We need the sheet for a servo motor's stator stack, 110 mm long. Sizes are from the motor's axis, angles from a tooth's centre.

- The stack sits in an aluminium housing bored to 92 mm. The fit alone must hold 38 N m at 125 °C, and the housing can be heated to 200 °C for assembly.
- The rotor is 49 mm across and has ten poles. Its field at the bore is near a sine of 1.05 T. It turns at 3,000 rpm.
- Twelve coils, one to a tooth, are wound in place by a 2.5 mm needle.
- A 3 mm square key at 30° has its inner face at radius 43.7.
- Insulators at both ends have 2 mm pegs at radius 42.6, at 0, 150 and 210°.

Yearly need: 1,100,000 sheets, at low cost.

At over a million a year this is work for a progressive die. I choose 0.5 mm M400-50A: at 250 Hz a thinner sheet would lose less, but takes more strokes for each stack. The strip brings a bonding varnish, so a baked stack needs no welds.

The outside is 92.18 mm. That is 0.18 over the housing's bore, of which 0.07 is left at 125 °C. The bore is 50, for 0.5 mm of air round the rotor.

Each tooth gathers the flux of 1.05 x 25 x 2 x sin 75°/5 = 10.1 T mm. At 7.5 mm wide it runs at 1.35 T. The ring behind the slots is 3.7 mm at its thinnest and takes half of that flux, at 1.4 T.

The slot's mouth is 3.2 mm, which lets the needle through with 0.35 a side. Key notch and peg holes lie behind teeth, where the ring is deepest.

CAD program (build123d, mm):

```python
"""Stator lamination."""

from math import cos, radians, sin
from build123d import *

STATOR_D = 92
SHEET = 0.5
TEETH = 12
TOOTH_PITCH = 360 / TEETH
STATOR_BORE, SHRINK = 50, 0.18
TOOTH_W, TIP_AT, TIP_SLOPE, SLOT_AT, SLOT_OPEN, SLOT_R = 7.5, 26.8, 0.6, 41, 3.2, 0.8
PEG_AT = 42.6
PEG_HOLE = 2.1
STACK_PEGS = (0, 150, 210)
KEY_NOTCH = 3.1
NOTCH_R = 0.3
STATOR_KEY_AT = 43.7
STATOR_KEY_ANGLE = TOOTH_PITCH


def polar(r, angle):
    return r * cos(radians(angle)), r * sin(radians(angle))


def turned(point, angle):
    (c, s), (x, y, *rest) = polar(1, angle), point
    return (x * c - y * s, x * s + y * c, *rest)


def rounded_polygon(corners):
    """A face from corners (x, y) or (x, y, radius)."""
    with BuildSketch(mode=Mode.PRIVATE) as sketch:
        with BuildLine():
            Polyline(*[c[:2] for c in corners], close=True)
        make_face()
        for x, y, radius in (c for c in corners if len(c) == 3):
            fillet(sketch.vertices().sort_by_distance((x, y, 0))[0], radius)
    face = sketch.sketch.face()
    return face if face.normal_at().Z > 0 else -face


def key_slot(start, end, width, angle):
    """The corners of a slot that runs along a radius from start to its rounded floor at end."""
    return [turned(corner, angle) for corner in ((start, -width / 2), (end, -width / 2, NOTCH_R), (end, width / 2, NOTCH_R), (start, width / 2))]


SLOT_HALF = TOOTH_PITCH / 2
SLOT_APEX = SLOT_AT / cos(radians(SLOT_HALF))
STACK_PEG_PLACES = [polar(PEG_AT, a) for a in STACK_PEGS]
STATOR_NOTCH = key_slot(STATOR_D / 2 + 0.5, STATOR_KEY_AT, KEY_NOTCH, STATOR_KEY_ANGLE)


def slot_outline(mouth=STATOR_BORE / 2 - 1):
    """The slot that lies on the X axis, from its mouth round to its mouth."""
    flank = [turned((r, -TOOTH_W / 2, SLOT_R), SLOT_HALF) for r in (SLOT_AT, TIP_AT)]
    side = [*flank, (flank[1][0] - TIP_SLOPE, SLOT_OPEN / 2), (mouth, SLOT_OPEN / 2)]
    return [(x, -y, *r) for x, y, *r in side[::-1]] + [(SLOT_APEX, 0, SLOT_R)] + side


with BuildPart() as sheet:
    with BuildSketch():
        Circle((STATOR_D + SHRINK) / 2)
        Circle(STATOR_BORE / 2, mode=Mode.SUBTRACT)
        with PolarLocations(0, TEETH, SLOT_HALF):
            add(rounded_polygon(slot_outline()), mode=Mode.SUBTRACT)
        with Locations(*STACK_PEG_PLACES):
            Circle(PEG_HOLE / 2, mode=Mode.SUBTRACT)
        add(rounded_polygon(STATOR_NOTCH), mode=Mode.SUBTRACT)
    extrude(amount=SHEET)

result = sheet.part
```
